Datum: rim of the pod, at its centre; z up into the pod; mm.
- Closes the dry pod of a pool cleaner from below and carries its electrics. 40,000 a year.
- Pod: 124 x 108 outside, corners 14, wall 3, flange 3.5 wide. A 2.5 mm silicone cord seals along the 124 x 108 line and pushes back with 0.7 N/mm. Screws, 2.9 mm, at (±69, ±22) and (±39, ±61).
- Motors: 35.8 across, end to end along y, axis at z 28.
- Pack: three cells 18.8 across, 70 long along y; lower two at x −47.9 and −29.1, z 21.
- Board: 42 x 88 at (35, 0), underside z 7, holes ±17 and ±36 from its centre.
- Two 3 mm contact pins at (−20, −29) and (−20, −14). Leads cross under the motors at y ±42: three of 1.6 mm at +42, two of 1 mm at −42.
- Filter below, at z −6.5.
- 0.3 bar from outside; chlorinated water.

Pressure and gasket set the shape. At 0.3 bar the water presses the lid onto the rim with 0.03 x 124 x 108 = 400 N. The cord pushes the other way, with about 310 N round its 440 mm; out of the water the eight screws hold that alone, at 39 N each. PC-ABS is stiff and tough enough, and injection moulding adds the ribs and seats at no extra step.

The plate is 3.5 mm thick. Its groove is 3.3 mm wide and 1.9 mm deep, so the cord is squeezed by 0.6 mm, or 24%. Eight ribs, 5.5 or 9 mm high, run fore and aft. The motors leave no room for screws at the middle of the ends, so a tall beam inside and two keels of 2.3 mm below stiffen each end. The keels clear the filter by 0.7 mm.

Cradles hold the pack, saddles follow the motors, and four bosses carry the board. Notches in the ribs, 5.2 mm wide, guide the leads but don't grip them: the three thick ones take 4.8 mm side by side. The lid should bow by about half a millimetre at full depth, which is to be tested.

The part in build123d (millimetres):

```python
"""Pod lid. Here z = 0 lies 71 below the pod's rim, which is at POD_RIM."""

import math
from build123d import *

WALL = 3
DRAFT, PIN_DRAFT = 1, 0.6
SMALL_PILOT, SMALL_CLEAR, SMALL_BOSS = 2.3, 3.3, 6.4  # for 2.9 tapping screws
AXIS_Z = 99
MOTOR_D = 35.8
POD_W = 62
POD_L = 54
POD_R = 14
POD_RIM = 71
POD_FLANGE = 3.5
LID_T = 3.5
GROOVE_W = 3.3
GROOVE_H = 1.9
LID_RIBS = {-50: 9, -38.5: 9, -27: 9, -13: 9, 8: 9, 18: 5.5, 35: 5.5, 52: 5.5}  # height by x; at 3 m the lid bows 0.5
LID_BEAM, BEAM_TOP, KEELS, KEEL_H = 49.4, 90, (49.4, 56.2), 2.3  # across the lid's ends, above and below
LEAD_Y, LEAD_NOTCH = 42, (5.2, 3.2)  # leads cross under the motors, laid in notches of the ribs
LID_SCREWS = [(sx * x, sy * y) for x, y in ((69, 22), (39, 61)) for sx in (-1, 1) for sy in (-1, 1)]
PACK_X = -38.5
PACK_Z = 92
PACK_L = 70
CELL_R = 9.4
BOARD_AT = (35, 0, 78)
BOARD_HOLES = [(x, y) for x in (-17, 17) for y in (-36, 36)]
CONTACTS, CONTACT_PIN = [(-20, -29), (-20, -14)], (3, 11, 5, 1.2)  # shank, length, head, head height
CENTRE = [(0, 0)]


def inset(line, by, up=0.0, z=None, like=None):
    """A line moved inward in plan, and up or to the height z."""
    like, out = like or line, []
    for k, p in enumerate(line):
        a, b = (Vector(u.Y - v.Y, v.X - u.X).normalized() for u, v in ((like[k - 1], like[k]), (like[k], like[(k + 1) % len(line)])))
        q = p + (a + b) * (by / (1 + a.dot(b)))
        out.append(Vector(q.X, q.Y, p.Z + up if z is None else z))
    return out


def both(places):
    """These places, and the same turned half round about z."""
    return [(side * x, side * y) for side in (1, -1) for x, y in places]


def moved(places, x, y):
    return [(x + u, y + v) for u, v in places]


def mirrored(half):
    return half + [(-x, y) for x, y in half[::-1]]


def lean(length, draft=DRAFT):
    return abs(length) * math.tan(math.radians(draft))


def boss(d, tip, root, places=CENTRE, mode=Mode.ADD):
    """Round bosses or cored holes along z: d across at the tip, growing toward the root."""
    radii = (d / 2, d / 2 + lean(root - tip))
    with Locations(*[(x, y, (tip + root) / 2) for x, y in places]):
        Cone(*(radii if tip < root else radii[::-1]), abs(root - tip), mode=mode)


def rod(d, start, end, places=CENTRE, mode=Mode.ADD):
    with Locations(*[(x, y, (start + end) / 2) for x, y in places]):
        Cylinder(d / 2, abs(end - start), mode=mode)


def hole(d, start, end, places=CENTRE):
    rod(d, start, end, places, Mode.SUBTRACT)


def pilot(d, mouth, floor, places=CENTRE, mode=Mode.SUBTRACT):
    """Cored holes for tapping screws: d across at half their depth."""
    radii = [d / 2 + lean(mouth - floor, PIN_DRAFT) * side / 2 for side in (1, -1)]
    with Locations(*[(x, y, (mouth + floor) / 2) for x, y in places]):
        Cone(*(radii if mouth < floor else radii[::-1]), abs(mouth - floor), mode=mode)


def drafted(w, l, tip, root, r=0):
    """A block along z, w by l at the tip with corners of r, growing toward the root."""
    with BuildPart() as block:
        for z, grow in ((tip, 0), (root, lean(root - tip))):
            with BuildSketch(Plane.XY.offset(z)):
                RectangleRounded(w + 2 * grow, l + 2 * grow, r + grow) if r else Rectangle(w + 2 * grow, l + 2 * grow)
        loft(ruled=True)
    return block.part


def rib(w, l, tip, root, places=CENTRE, r=0, mode=Mode.ADD):
    block = drafted(w, l, tip, root, r)
    add([Pos(x, y) * block for x, y in places], mode=mode)


def shape(points, r=0, grow=0, at=Plane.XY):
    """A polygon with rounded corners (one radius, or one for each), grown or shrunk all round."""
    points = [(p.X, p.Y) for p in inset([Vector(p) for p in points], -grow)]
    with BuildSketch(at) as sketch:
        Polygon(*points, align=None)
        for corner, radius in zip(points, r if isinstance(r, list) else [r] * len(points)):
            if radius:
                fillet(sketch.vertices().sort_by_distance(corner)[0], radius)
    return sketch.sketch


def at_height(z):
    return Plane.XY.offset(z)


def pod_plan(grow, z):
    return shape(mirrored([(POD_W, -POD_L), (POD_W, POD_L)]), POD_R + grow, grow, at_height(z))


def pod_band(outer, inner, height):
    """A drafted rib or groove on the lid, between these offsets from the pod's plan."""
    with BuildPart() as band:
        loft([pod_plan(outer, POD_RIM), pod_plan(outer - lean(height), POD_RIM + height)], ruled=True)
        loft([pod_plan(inner, POD_RIM), pod_plan(inner + lean(height), POD_RIM + height)], ruled=True, mode=Mode.SUBTRACT)
    return band.part


def pod_flange(z):
    with BuildSketch(at_height(z)) as flange:
        RectangleRounded(2 * (POD_W + POD_FLANGE), 2 * (POD_L + POD_FLANGE), POD_R + POD_FLANGE)
        for x, y in LID_SCREWS:
            SlotCenterPoint((x * 0.9, y) if abs(x) > POD_W else (x, y * 0.9), (x, y), 9)
    return flange.sketch


def pack_section():
    cells = [(-CELL_R, 0), (CELL_R, 0), (0, CELL_R * math.sqrt(3))]
    return shape(cells, CELL_R, CELL_R, Plane.XZ)


def make_battery_pack():
    with BuildPart() as pack:
        extrude(pack_section(), PACK_L / 2, both=True)
    return pack.part


board_bosses = moved(BOARD_HOLES, *BOARD_AT[:2])
with BuildPart() as lid:
    extrude(pod_flange(POD_RIM), -LID_T, taper=DRAFT)
    add(pod_band(GROOVE_W / 2, -GROOVE_W / 2, -GROOVE_H), mode=Mode.SUBTRACT)
    add(pod_band(-WALL - 0.3, -WALL - 2.1, 6.5))  # pilot
    for x, height in LID_RIBS.items():
        rib(1.8, 2 * (POD_L - WALL - 1.9), POD_RIM + height, POD_RIM, [(x, 0)])
    rib(33, 1.8, PACK_Z - 3, POD_RIM, [(PACK_X, -22), (PACK_X, 22)])  # cradle for the pack
    rib(22, 1.8, PACK_Z + 2, POD_RIM, [(PACK_X, side * (PACK_L / 2 + 1.3)) for side in (-1, 1)])
    add(Pos(PACK_X, 0, PACK_Z) * make_battery_pack(), mode=Mode.SUBTRACT)
    rib(20, 1.8, AXIS_Z - 14.5, POD_RIM, both([(0, 20)]))  # saddles under the motors
    # Where the motors leave no room for a screw, beams and keels keep the gasket squeezed: by 20%, and 12% when old and warm.
    rib(2 * (POD_W - POD_R - 2), 2, BEAM_TOP, POD_RIM, both([(0, LID_BEAM)]))
    rib(2 * (POD_W - POD_R), 2, POD_RIM - LID_T - KEEL_H, POD_RIM - LID_T + 0.5, both([(0, y) for y in KEELS]))
    boss(5.7, POD_RIM - LID_T - KEEL_H, POD_RIM - LID_T)  # stub of the sprue
    with Locations(Pos(0, 0, AXIS_Z) * Rot(90, 0, 0)):
        Cylinder(MOTOR_D / 2 + 0.6, 2 * POD_L, mode=Mode.SUBTRACT)
    rib(30, LEAD_NOTCH[0], POD_RIM + LID_RIBS[8] - LEAD_NOTCH[1], BEAM_TOP, [(-2.5, -LEAD_Y), (-2.5, LEAD_Y)], mode=Mode.SUBTRACT)
    boss(SMALL_BOSS, BOARD_AT[2], POD_RIM, board_bosses)
    pilot(SMALL_PILOT, BOARD_AT[2], BOARD_AT[2] - 8.5, board_bosses)
    boss(7, POD_RIM + 3, POD_RIM, CONTACTS)
    hole(CONTACT_PIN[0] + 0.1, POD_RIM - LID_T, POD_RIM + 3, CONTACTS)
    hole(SMALL_CLEAR, POD_RIM - LID_T, POD_RIM, LID_SCREWS)

result = lid.part
```
